- Two ears hang each tine of a grab on its hinge pin. 200 are needed a year.
- Coordinates: hinge axis 0,0; X outward, Y up.
- Pin: 59.9 mm, in a 60 H7 bore finished after the tine is welded.
- Inner face 130 mm from the tine's middle plane. The head's parts reach 120 mm, and 119 mm at the hinge, where a boss 10 mm thick and 120 mm across is welded to the ear's inner face and bored with it.
- A 12 mm side plate, inner faces flush, continues the ear beyond (418, −19), (144, −45), (290, −213), R55 at the middle point.
- A tie plate crosses under the hinge, 113 mm from its axis, sloping 16°.
- From (112, −129) outward the ear stands on the arm's 12 mm inner strip, which falls outward at 26°.
- A 100 mm washer or a pin flag covers the outer face round the bore.
- Stay within 150 mm of the axis on the head's side: at 157 mm the ears of neighbouring tines would meet.
- Load: 158 kN. Outdoors, shock loads.

The pin's pressure sets the thickness. 25 mm of S355 and the boss's 10 mm seat the pin over 35 mm, where 158 kN gives 158,000 / (60 × 35) = 75 MPa; the 12 mm of the side plate, with the same boss, would give 120. So only this end of the arm is thick, cut flat from plate.

The ear is round about the hinge at R113, which leaves 83 mm of steel beside the bore and meets the tie plate's line. Its top edge runs into the arm's back through a radius of 300 mm.

The far edge takes the side plate's point between two prongs, so the thickness changes over a length and the seam is longer than a straight cut.

The program draws the bore finished, at 60 mm. It is first cut at 54 mm, with 3 mm a side to spare, because welding will move it, and gets a 1 mm lead-in on the face where the pin enters. Three 6 mm holes at 43 mm radius hold the ear down for its first boring, and later lie under the washer or flag.

CAD program (CadQuery, mm):

```python
"""Hinge ear."""

import math
import cadquery as cq

HINGE_R = 370  # from the centre line
BELLY = 1232  # widest place of the bowl, under the hinge
BACK_REACH, UPPER_R = 1717, 1265
BACK_SLOPE = 19
EAR_R, EAR_T, EAR_BLEND, ROOT_SLOPE = 113, 25, 300, 16
MOUTH, MOUTH_R = [(418, -19), (144, -45), (290, -213)], 55  # fish-mouth seam between ear and side plate
STRIP_T = 12
STRIP_SLOPE = 26
STRIP_L = 540
HOLD_D, EAR_HOLD_R = 6, 43  # hold-down holes for boring, under flag and washer
SHELL_REACH = 1505
SHELL_R = 960
SHELL_T = 8
PIN_BORE = 60
LEAD_IN = 1
HINGE_KEEPER = 75  # direction from the hinge pin to its keeper bar


def way(angle):
    return cq.Vector(math.cos(math.radians(angle)), math.sin(math.radians(angle)))


def line(angle, through, beyond=0):
    return angle, through.dot(way(angle)) + beyond


def on(edge, along=0, off=0):
    """The point on an edge, so far clockwise from the foot of its normal and so far off it."""
    return way(edge[0]) * (edge[1] + off) + way(edge[0] - 90) * along


def station(edge, point):
    return point.dot(way(edge[0] - 90))


def meet(edge, other):
    turn = math.radians(edge[0] - other[0])
    return on(edge, (other[1] - edge[1] * math.cos(turn)) / math.sin(turn))


UPPER_C = cq.Vector(BACK_REACH - HINGE_R - UPPER_R, -BELLY)
SHELL_C = cq.Vector(SHELL_REACH - HINGE_R - SHELL_R, -BELLY)
BACK = line(90 - BACK_SLOPE, UPPER_C, UPPER_R)
STRIP_R = SHELL_R - SHELL_T + STRIP_T  # strip and shell are flush inside the bowl
STRIP = line(90 - STRIP_SLOPE, SHELL_C, STRIP_R)
ROOT = (270 - ROOT_SLOPE, EAR_R)
STRIP_START = station(STRIP, SHELL_C) - STRIP_L
STRIP_BUTT = line(STRIP[0] - 90, on(STRIP, STRIP_START))


def ear_holds():
    return [way(HINGE_KEEPER + turn) * EAR_HOLD_R for turn in range(60, 360, 120)]


crown = meet(BACK, (90, EAR_R))
upper, throat, lower = [cq.Vector(*p) for p in MOUTH]
root = on(ROOT)

ear = (
    cq.Workplane("XY")
    .moveTo(root.x, root.y)
    .threePointArc(way((ROOT[0] + 90) / 2) * EAR_R, (0, EAR_R))
    .polyline(
        [
            crown,
            on(BACK, station(BACK, upper)),
            upper,
            throat,
            lower,
            on(STRIP, station(STRIP, lower)),
            on(STRIP, STRIP_START),
            meet(STRIP_BUTT, ROOT),
        ],
        includeCurrent=True,
    )
    .close()
    .extrude(EAR_T)
)
for corner, radius in ((crown, EAR_BLEND), (throat, MOUTH_R)):
    ear = (
        ear.edges("|Z")
        .edges(cq.selectors.NearestToPointSelector((corner.x, corner.y, EAR_T / 2)))
        .fillet(radius)
    )

ear = (
    ear.faces(">Z")
    .workplane(origin=(0, 0, EAR_T))
    .cskHole(PIN_BORE, PIN_BORE + 2 * LEAD_IN, 90)
    .pushPoints(ear_holds())
    .hole(HOLD_D)
)

result = ear
```
